- A stepped gear, last but one in a toy robot's wheel drive. Module 0.5, 20° pressure angle.
- Datum: the gear's axis, and z outward from the inner support face, mm.
- It turns on a fixed steel pin, 1.5 across, between support faces at z = 0 and 7.3.
- Driven by a 10-tooth acetal pinion, 10.55 away, at z = 0 to 3.9. The ratio is 3.2.
- Drives a 34-tooth acetal gear, 11.05 away, at z = 4 to 7.
- A spring of radius 2.2 lies on that 34-tooth gear's axis, beside this gear. The driving pinion's own large wheel passes underneath, up to z = 0.
- Running speed 243 rpm, in grease. A clutch limits the driven gear to 0.11 N m.
- 200,000 a year.

Both mating gears are acetal, so this one is PA6: unlike plastics wear each other less. It is injection moulded in one piece, which needs no joint between its two sets of teeth.

The ratio asks for 32 teeth on the large wheel, and the 11.05 mm centre distance for 10 on the pinion. The large wheel is 16.9 mm across its tips, which leaves 0.4 mm to the spring. A stub 0.5 mm high lifts it clear of the wheel passing below.

The pinion's teeth are shifted out by 0.3 module, because 10 standard teeth would be undercut at the root. At the clutch's limit they carry 0.11 / 3.4 / 0.0025 = 13 N. Over 3 mm of contact, with a form factor of 0.3, that is 29 MPa, against about 45 for moist PA6.

The gear is 6.9 mm long, for 0.4 mm of end float. Its 1.65 mm bore has a lead-in at the end that meets the pin first.

The model, in CadQuery:

```python
"""Third gear."""

import math
import cadquery as cq

MODULE = 0.5
SHIFT = 0.3
TOOTH_PLAY = 0.04
TIPS = (-0.05, 0.1)
STAGES = [(8, 24), (10, 30), (10, 32), (10, 34)]
GEAR_STUB = 0.5
GEAR_FACE = 2.5
GEAR_L = 6.9
GEAR_PIN = (1.5, 12)
GEAR_RUN = 0.15
GEAR_LEAD = 0.3


def slope(height, angle):
    return abs(height) * math.tan(math.radians(angle))


def teeth(count, z):
    """Involute teeth at 20 degrees; pinions are shifted out, wheels in."""
    shift, pressure = SHIFT if count < 17 else -SHIFT, math.radians(20)
    pitch = MODULE * count / 2
    base, root, tip = pitch * math.cos(pressure), pitch - MODULE * (1.25 - shift), pitch + MODULE * (1 + shift) + TIPS[shift < 0]

    def involute(a):
        return math.tan(a) - a

    def half(r):
        thickness = MODULE * (math.pi / 2 + 2 * shift * math.tan(pressure)) - TOOTH_PLAY
        return thickness / (2 * pitch) + involute(pressure) - involute(math.acos(min(base / r, 1)))

    def at(r, side, k):
        angle = math.tau * k / count + side * half(r)
        return r * math.cos(angle), r * math.sin(angle)

    middle = (base + tip) / 2
    outline = cq.Workplane("XY", origin=(0, 0, z)).moveTo(*at(root, -1, 0))
    for k in range(count):
        if k > 0:
            outline = outline.lineTo(*at(root, -1, k))
        outline = (
            outline.lineTo(*at(base, -1, k))
            .threePointArc(at(middle, -1, k), at(tip, -1, k))
            .lineTo(*at(tip, 1, k))
            .threePointArc(at(middle, 1, k), at(base, 1, k))
            .lineTo(*at(root, 1, k))
        )
    return outline.close()


k = 2

stub = cq.Workplane("XY").circle(4.6 / 2).extrude(GEAR_STUB)
wheel = teeth(STAGES[k][1], GEAR_STUB).extrude(GEAR_FACE)
pinion = teeth(STAGES[k + 1][0], GEAR_STUB + GEAR_FACE).extrude(GEAR_L - GEAR_STUB - GEAR_FACE)

# The pin's hole, with its lead-in at the bottom
bore_r = (GEAR_PIN[0] + GEAR_RUN) / 2
bore = (
    cq.Workplane("XZ")
    .polyline([
        (0, 0),
        (bore_r + slope(GEAR_LEAD, 40), 0),
        (bore_r, GEAR_LEAD),
        (bore_r, GEAR_L),
        (0, GEAR_L),
    ])
    .close()
    .revolve(360, (0, 0, 0), (0, 1, 0))
)

result = stub.union(wheel).union(pinion).cut(bore)
```
